This is the fixed core of a motor wheel: it bolts to a robot and carries stator, bearings, board and lead. Heights are in mm from the mounting face; angles run from the lead's exit.

- Bracket: 20 mm socket, 4 deep, flat 8.5 off axis at 240°; M2.5 screws on a 15.8 circle at 60, 180, 300°.
- Lip seal, turning with the wheel, on 20 mm diameter, 6.4 to 10.4.
- Board's film at 13.9; M2 screws at radius 12.9, at 90, 216, 336°, ending at 16.7.
- Stator from 16.9 to 26: bore 17.06, flat 7.93 off axis at 0°; 0.4 from the magnets.
- Bearings: 11 × 5 from 14.4, 13 × 5 from 22.8 on a 0.8 spring washer.
- Rubber outlet: 12 diameter, 12.6 bead from 4.6 to 6.6, both squeezed by 0.2 all round.
- Lead: 2 mm, at radius 7.3, leaving sideways below 4.6; its 6 mm wide plug exits at 11.6.
- 0.85 N m; 550 N radially at 23.5.
- 50,000 a year.

One aluminium die casting can form the post, flange, lead channel and notch together, and at 50,000 a year the die pays. Casting alone won't hold a 0.4 mm air gap, so both bearing seats and the stator's seat are turned in one chucking. The 20 mm boss is turned too where the seal's lip runs, because a cast skin would wear the lip and let it leak.

The post is 17 mm across, leaving 2 mm of wall round the 13 mm bearing and 1.4 mm at the flat that keys the stator. A rib between the bearings, 2.6 mm thick with a 9 mm bore, stops the rear bearing on one side and carries the spring washer on the other.

The 30 mm flange is 3 mm thick, so the M2 screws engage 2.8 mm. The plug leaves by a slot 7 × 2 mm, whose lower edge at 10.6 mm is just inside the seal. An open channel, 3.6 mm wide and tapering, brings the lead up beside the bearing chamber and can be cored straight from the mounting face. The M2.5 threads are 4 mm deep.

The part in CadQuery (millimetres):

```python
"""Base. Origin: the middle of the mounting face."""

import math
import cadquery as cq

STACK_Z = 16.9
BEARING_WIDTH = 5  # both are shielded, with MC5 play of 13 to 20 microns, and tight on the shaft only
FRONT_D = 13
REAR_D = 11
REAR_SEAT_D = REAR_D + 0.02
RIB_Z, RIB_FRONT_Z, RIB_D = 19.4, 22, 9
WAVE_HIGH = 0.8
FRONT_BEARING_Z = RIB_FRONT_Z + WAVE_HIGH
LEAD_IN = 0.3
BOSS_D, BOSS_FLAT, BOSS_FLAT_LENGTH, BOSS_FLAT_ANGLE = 20, 8.5, 4.5, 240
MOUNT_CIRCLE, MOUNT_D, MOUNT_PITCH, MOUNT_DEPTH, MOUNT_DRILL_DEPTH = 15.8, 2.5, 0.45, 4, 5
MOUNT_ANGLES = (60, 180, 300)
FLANGE_D, FLANGE_Z = 30, 13.9
POST_D, POST_FLAT = 17, 7.9
POST_END_Z = FRONT_BEARING_Z + BEARING_WIDTH
OUTLET_BORE_D, OUTLET_DEPTH, CHAMBER_D, CHAMBER_Z = 11.6, 6.6, 11.2, 14.1
BEAD_GROOVE_D, BEAD_GROOVE_WIDTH = 12.2, 2
NOTCH_WIDTH, NOTCH_DEPTH, NOTCH_DRAFT, NOTCH_CORNER = 4.4, 4.6, 6, 0.8
PORT_WIDTH, PORT_HIGH, PORT_Z = 7, 2, 11.6  # passes the board's plug
CHANNEL = [(-1, 9.75), (NOTCH_DEPTH, 9.45), (5.8, 8.8), (7.3, 8.45), (PORT_Z, 8.2)]  # station and reach of the lead's open channel in the chamber's wall
CHANNEL_WIDTH, CHANNEL_DRAFT = 3.6, 3
BOARD_SCREW_R, BOARD_SCREW_ANGLES = 12.9, (90, 216, 336)  # uneven, so that the board fits one way only
BOARD_SCREW_D = 2


def polar(r, degrees):
    return r * math.cos(math.radians(degrees)), r * math.sin(math.radians(degrees))


def ring_of(r, angles):
    return [polar(r, a) for a in angles]


def cable_way():
    """The lead's open channel along the chamber, and the notch by which it leaves the mounting face toward +x."""
    lean = NOTCH_DEPTH * math.tan(math.radians(NOTCH_DRAFT))
    floor = [(NOTCH_WIDTH / 2 - lean, NOTCH_DEPTH), (lean - NOTCH_WIDTH / 2, NOTCH_DEPTH)]
    stations = [
        cq.Workplane("XY", origin=(reach / 2, 0, z))
        .slot2D(reach, CHANNEL_WIDTH - 2 * z * math.tan(math.radians(CHANNEL_DRAFT)))
        .val()
        for z, reach in CHANNEL
    ]
    channel = cq.Workplane(obj=cq.Solid.makeLoft(stations, True))
    notch = (
        cq.Workplane("YZ")
        .polyline([(-NOTCH_WIDTH / 2 - lean, -NOTCH_DEPTH), (NOTCH_WIDTH / 2 + lean, -NOTCH_DEPTH), *floor])
        .close()
        .extrude(BOSS_D)
        .edges("|X")
        .edges(">Z")
        .fillet(NOTCH_CORNER)
    )
    return channel.union(notch)


boss, post, front, rear, outlet, chamber = (d / 2 for d in (BOSS_D, POST_D, FRONT_D, REAR_SEAT_D, OUTLET_BORE_D, CHAMBER_D))
way = cable_way()
section = [
    (outlet + LEAD_IN, 0), (boss - LEAD_IN, 0), (boss, LEAD_IN),
    (boss, FLANGE_Z), (FLANGE_D / 2, FLANGE_Z), (FLANGE_D / 2, STACK_Z), (post, STACK_Z),
    (post, POST_END_Z - LEAD_IN), (post - LEAD_IN, POST_END_Z),
    (front + LEAD_IN, POST_END_Z), (front, POST_END_Z - LEAD_IN),
    (front, RIB_FRONT_Z), (RIB_D / 2, RIB_FRONT_Z), (RIB_D / 2, RIB_Z), (rear, RIB_Z), (rear, CHAMBER_Z),
    (chamber, CHAMBER_Z - LEAD_IN), (chamber, OUTLET_DEPTH), (BEAD_GROOVE_D / 2, OUTLET_DEPTH),
    (BEAD_GROOVE_D / 2, OUTLET_DEPTH - BEAD_GROOVE_WIDTH), (outlet, OUTLET_DEPTH - BEAD_GROOVE_WIDTH),
    (outlet, LEAD_IN),
]
boss_flat = (  # takes the torque to the chassis
    cq.Workplane("XY")
    .box(BOSS_D, BOSS_D, BOSS_FLAT_LENGTH, centered=(False, True, False))
    .translate((BOSS_FLAT, 0, 0))
    .rotate((0, 0, 0), (0, 0, 1), BOSS_FLAT_ANGLE)
)
post_flat = (  # keys the stator
    cq.Workplane("XY")
    .box(POST_D, POST_D, POST_END_Z, centered=(False, True, False))
    .translate((POST_FLAT, 0, STACK_Z))
)
mounts = ring_of(MOUNT_CIRCLE / 2, MOUNT_ANGLES)

base = (
    cq.Workplane("XZ")
    .polyline(section)
    .close()
    .revolve(360, (0, 0, 0), (0, 1, 0))
    .cut(way)
    .cut(boss_flat)
    .cut(post_flat)
)
base = (
    base.copyWorkplane(cq.Workplane("XY"))
    .pushPoints(mounts)
    .circle(MOUNT_D / 2)
    .cutBlind(MOUNT_DEPTH)
    .copyWorkplane(cq.Workplane("XY"))
    .pushPoints(mounts)
    .circle((MOUNT_D - MOUNT_PITCH) / 2)
    .cutBlind(MOUNT_DRILL_DEPTH)
    .copyWorkplane(cq.Workplane("XY", origin=(0, 0, STACK_Z)))
    .pushPoints(ring_of(BOARD_SCREW_R, BOARD_SCREW_ANGLES))
    .circle(BOARD_SCREW_D / 2)
    .cutBlind(-(STACK_Z - FLANGE_Z))
)
# port from the channel to the board, inside the seal
port = cq.Workplane("YZ", origin=(0, 0, PORT_Z)).slot2D(PORT_WIDTH, PORT_HIGH).extrude(BOSS_D)

result = base.cut(port)
```
